Six of these clamps hold a feeder's 8 mm deck down on the upright plates under its two edges, and also fence in a loose cover, 1.5 mm thick, that lies on the deck between them. The plates have M3 threads, 9 mm deep, in their top edges, in two rows 58 mm apart, at 0, 58 and 100 mm along each row. In the far row, the first and last clamps sit in deck recesses 18.4 mm long and 0.6 deep, and there hold down the 0.5 mm finger of an adjustable web guide. Operators loosen them by hand key to reset the guide; the web pulls on it with only a few newtons. At 300 machines a year, 1,800 clamps are needed.

A flat piece with one hole does the whole job, so it is laser cut from 4 mm stainless 304 and the hole is drilled. It needs no coat that the screw's head could wear through when the guide is reset.

The length is 18 mm, which drops into the 18.4 mm recess. On the 0.5 mm finger the clamp stands 0.1 mm below the deck's surface, so it bears on the finger and not on the deck.

At 4 mm thick it rises 2.5 mm above the cover and keeps it from sliding sideways. An M3 screw 20 mm long passes clamp and deck (12 mm) and has 8 mm left for the 9 mm thread. The width of 8 mm leaves 2.3 mm beside the 3.4 mm hole. Corners have a 1.5 mm radius for the fingers that lift the cover.

The model, in OpenSCAD:

```openscad
// Presser clamp.

$fn = 96;

CLAMP_L = 18;
CLAMP_T = 4;
CLAMP_W = 8;
CLAMP_R = 1.5;
CLEAR_M3 = 3.4;
eps = 0.01;

module centred(w, h, r) {
    offset(r) square([w - 2 * r, h - 2 * r], center = true);
}

difference() {
    linear_extrude(CLAMP_T) centred(CLAMP_L, CLAMP_W, CLAMP_R);
    translate([0, 0, -eps]) cylinder(d = CLEAR_M3, h = CLAMP_T + 2 * eps);
}
```
